Two low links guide each floating brush unit of a panel-washing robot. This is the bar between the two rod ends of one link.

The pin centres must be 117 mm apart. Each rod end has an M8 right-hand stud. With its jam nut on, it seats 28 mm from the ball, and 14 mm of stud enters the bar.

The link also carries the depth stop: an M8 set screw that crosses it at right angles halfway between the pins. The screw points down at a bracket and is adjusted and locked with a 13 mm jam nut from above.

When the spring is slack, half of the unit's weight, 78 N, hangs on the outer pin and the screw bears it. Driving into an obstacle pushes up to 400 N along the link. The place is wet and gritty. We build 240 of these a year.

With 28 mm taken by each rod end, 61 mm of bar remains. Hexagon bar, 19 mm across flats, suits it: the flats take a spanner while the rod ends are locked, and one of them gives the depth screw's nut a seat. Round bar would need flats milled. The work is then sawing to length, drilling and tapping, followed by anodising. The material is 6061.

Each end is tapped M8, 18 mm deep. With its drill point the hole stops about 24 mm in, so nearly 3 mm of metal is left before the cross thread in the middle.

That cross thread is the weak section. The bending moment there is 78 N x 58.5 mm = 4.6 N m. With the 8 mm hole taken out, the hexagon's section modulus is about 350 mm3, so the stress is 13 MPa. The push along the link adds little.

CAD program (OpenSCAD, mm):

```openscad
// Link rod.

$fn = 96;
eps = 0.01;

PITCH = 1.25;           // M8
TAP_DRILL = 6.8;
LINK_END_OUT = 28;      // from the ball to the face that it is screwed into
LINK = 117;
DEPTH_SCREW = 8;

LINK_ROD_L = LINK - 2 * LINK_END_OUT;
LINK_ROD_FLATS = 19.05;
LINK_ROD_TAP = 8;
LINK_ROD_TAP_DEPTH = 18;


module hexagon(flats, length) {
    linear_extrude(length)
        circle(r = flats / 2 / cos(30), $fn = 6);
}

// A blind tapped hole, up from z = 0, with its drill point and the tap's run-out
module blind_tap(d, depth) {
    r = TAP_DRILL / 2;
    deep = depth + 3 * PITCH;
    rotate_extrude()
        polygon([
            [0, -eps],
            [d / 2, -eps],
            [d / 2, depth],
            [r, depth],
            [r, deep],
            [0, deep + 0.6 * r]
        ]);
}


difference() {
    hexagon(LINK_ROD_FLATS, LINK_ROD_L);

    blind_tap(LINK_ROD_TAP, LINK_ROD_TAP_DEPTH);
    translate([0, 0, LINK_ROD_L])
        rotate([180, 0, 0])
            blind_tap(LINK_ROD_TAP, LINK_ROD_TAP_DEPTH);

    translate([0, 0, LINK_ROD_L / 2])
        rotate([90, 0, 0])
            cylinder(d = DEPTH_SCREW, h = LINK_ROD_FLATS + 2 * eps, center = true);
}
```
